- Holds a MIG torch's live brass conductor on an earthed robot mount and insulates one from the other.
- Datum: the mount's front face, on the torch axis; levels count forward.
- Mount: 26 mm bore, 29 mm deep. An M6 lock screw points at the axis at −14 mm, 225° round from the power side, and its tip can reach the axis.
- Conductor: 29.95 mm across, from +5 to +115 mm.
- Power foot: 20 mm wide and 18 mm long, centred at +14 mm, reaching the conductor from the side.
- Wire inlet: 90° round, a block 18 mm wide from +25.3 to +89 mm, based 17 mm from the axis. Its 6.35 mm tube slants in at 20° and aims at +113 mm.
- Front: an insulating shell of 34.4 mm bore laps over the last 3.5 mm.
- Duty: 250 A, spatter, a torch of about 1 kg; 1,000 a year.

The body must insulate, stay rigid when warm and be machined without a mould. Phenolic laminate rod, turned, does all three.

A 25.95 mm shank enters the mount, and the 44 mm body seats on its face. The conductor's 30 mm bore is blind and stops 5 mm ahead of that face, so solid laminate parts live from earthed metal. The lock screw enters a 6.1 mm hole and bears on its floor, which fixes the torch both along and round the axis.

The side openings are milled. The power foot gets a window with 1.2 mm of room all round. The inlet block sits on a flat between two shoulders that take the wire feeder's push, and a 9 mm wide window lets its tube through.

The wall is 7 mm, reduced to 5 mm toward the front. A pocket on the power side leaves 2 mm. The front ends in a 34 mm spigot, 4 mm long, for the shell.

The model, in OpenSCAD:

```openscad
// Torch body. Level 0 lies 50 mm behind the mount's front face, so a level here is the brief's plus 50; +x is the power side.

$fn = 96;
eps = 0.01;

TORCH_TURN = 45;
MOUNT_LENGTH = 50;
SHANK_D = 26;
SHANK_REAR = 22;
TORCH_D = 44;
TORCH_END = 165;
CONDUCTOR_D = 30;
CONDUCTOR_REAR = 55;
CONDUCTOR_FLAT = 11;
BANJO_Z = 64;
POWER_FOOT = [20, 18];
INSULATION = 2;
NUT_LAP = 4;
LOCK_Z = 36;
LOCK_HEAD = SHANK_D / 2 + 8;
LOCK_LENGTH = 20;
LINER_ANGLE = 20;
LINER_Z = 163;  // the wire's way in, a quarter turn from the power block
INLET_FLAT = 17;
INLET_FRONT = 139;
INLET_MOUTH = 90;
INLET_HALF = 9;

SPIGOT_D = CONDUCTOR_D + 2 * INSULATION;
INLET_HEEL = LINER_Z - INLET_HALF * sin(LINER_ANGLE) - INLET_MOUTH * cos(LINER_ANGLE);

POWER_SIDE = [90, 0, 90];
INLET_SIDE = [90, 0, 180];


module oblong(u0, u1, v0, v1, radius) {
    translate([u0 + radius, v0 + radius])
        offset(r = radius)
            square([u1 - u0 - 2 * radius, v1 - v0 - 2 * radius]);
}

// A milled pocket; mouth and floor are distances from the axis.
module pocket(side, mouth, floor) {
    rotate(side)
        translate([0, 0, floor])
            linear_extrude(mouth - floor + eps)
                children();
}

// A round seat with a conical floor, drilled down along -z.
module drilled(d, mouth, floor, point) {
    tip = point * d;
    rotate_extrude()
        polygon([[0, floor - tip], [d / 2, floor], [d / 2, mouth + eps], [0, mouth + eps]]);
}

module torch_profile() {
    shank = (SHANK_D - 0.05) / 2;
    body = TORCH_D / 2;
    neck = body - 2;
    spigot = SPIGOT_D / 2;
    bore = CONDUCTOR_D / 2;
    shoulder = TORCH_END - NUT_LAP;

    polygon([
        [0, SHANK_REAR],
        [shank - 1, SHANK_REAR], [shank, SHANK_REAR + 1],
        [shank, MOUNT_LENGTH],
        [body - 0.5, MOUNT_LENGTH], [body, MOUNT_LENGTH + 0.5],
        [body, 108],
        [neck, 112],
        [neck, shoulder - 1], [neck - 1, shoulder],
        [spigot, shoulder],
        [spigot, TORCH_END - 0.5], [spigot - 0.5, TORCH_END],
        [bore + 0.5, TORCH_END], [bore, TORCH_END - 0.5],
        [bore, CONDUCTOR_REAR],
        [0, CONDUCTOR_REAR]
    ]);
}

difference() {
    rotate_extrude() torch_profile();

    // the window for the power block's foot
    pocket(POWER_SIDE, TORCH_D / 2, CONDUCTOR_FLAT - 2) {
        width = POWER_FOOT[0] + 2.4;
        height = POWER_FOOT[1] + 2.4;
        oblong(-width / 2, width / 2, BANJO_Z - height / 2, BANJO_Z + height / 2, 3);
    }

    pocket(POWER_SIDE, TORCH_D / 2, CONDUCTOR_D / 2 + INSULATION)
        oblong(-5.5, 5.5, 84, 122, 3.5);

    // the inlet's flat and window
    pocket(INLET_SIDE, TORCH_D / 2, INLET_FLAT)
        translate([-TORCH_D / 2, INLET_HEEL - 0.05])
            square([TORCH_D, INLET_FRONT - INLET_HEEL + 0.1]);
    pocket(INLET_SIDE, INLET_FLAT, INLET_FLAT - 4)
        oblong(-4.5, 4.5, 103, 135, 3.5);

    // the lock screw pins the shank and bears on this hole's floor
    translate([0, 0, LOCK_Z])
        rotate([0, 90, 270 - TORCH_TURN])
            drilled(6.1, SHANK_D / 2, LOCK_HEAD - LOCK_LENGTH + 0.3, 0.3);
}
```
